This shaft turns one wiping disc of a window robot, in damp air, with up to 2 N m either way. Measured from its disc end, the disc's plastic hub, 12 mm across, takes the first 8 mm and must come off for service with a screwdriver; ball bearings of 8 mm bore and 5 mm width start at 10.5 and 31 mm, and a plastic gear, 9.6 mm long at its hub, is moulded on round 25.5 mm. The upper bearing pushes the shaft toward the disc with up to 45 N, side loads reach 60 N at a bearing, and the yearly need is 100,000.

Water reaches the disc end, so the shaft is stainless steel; grade 303 cuts freely on an automatic lathe. It is 36 mm long.

Between the bearings a 10 mm collar runs from 15.5 to 31 mm. Its shoulders locate both inner rings and take the 45 N, and its knurl grips the moulded gear. The 8.005 mm journals are a light press fit in the bearings. Journals, collar and thread are turned in one chucking, so they run true to each other.

The disc is driven by a square of 6 mm across flats, 8.5 mm long, milled afterwards. Without its hole it would see 2,000 / (0.208 x 6³) = 45 MPa in torsion, which leaves ample room for the hole. The square leaves the bar's round at its corners, so it passes through the bearings. An M3 thread, 8 mm deep, in the end takes the screw that holds the disc.

The model, in FreeCAD:

```python
"""Output shaft. Its origin is the square end that carries the disc. The collar is knurled under the wheel."""

import FreeCAD as App
import Part
from FreeCAD import Vector

BEARING_W = 5
BEARING_Z = (19, 39.5)
SHAFT_Z, SHAFT_D, SHAFT_COLLAR_D, SHAFT_FLATS, FLATS_L, SHAFT_TAP_L = 8.5, 8.005, 10, 6, 8.5, 8


def turned(*points):
    """The (radius, z) outline revolved about z."""
    outline = Part.makePolygon([Vector(r, 0, z) for r, z in points + points[:1]])
    return Part.Face(outline).revolve(Vector(0, 0, 0), Vector(0, 0, 1), 360)


def square(width):
    return Part.makeBox(width, width, FLATS_L, Vector(-width / 2, -width / 2, 0))


collar = (BEARING_Z[0] + BEARING_W - SHAFT_Z, BEARING_Z[1] - SHAFT_Z)
length = collar[1] + BEARING_W
radius = SHAFT_D / 2
chamfer = 0.4

shaft = turned(
    (0, SHAFT_TAP_L + 2.75),
    (0, length),
    (radius - chamfer, length),
    (radius, length - chamfer),
    (radius, collar[1]),
    (SHAFT_COLLAR_D / 2, collar[1]),
    (SHAFT_COLLAR_D / 2, collar[0]),
    (radius, collar[0]),
    (radius, chamfer),
    (radius - chamfer, 0),
    (1.5, 0),  # M3
    (1.5, SHAFT_TAP_L),
    (1.25, SHAFT_TAP_L),
    (1.25, SHAFT_TAP_L + 2),
)
shaft = shaft.cut(square(2 * SHAFT_D).cut(square(SHAFT_FLATS)))

result = shaft
Part.show(result)
```
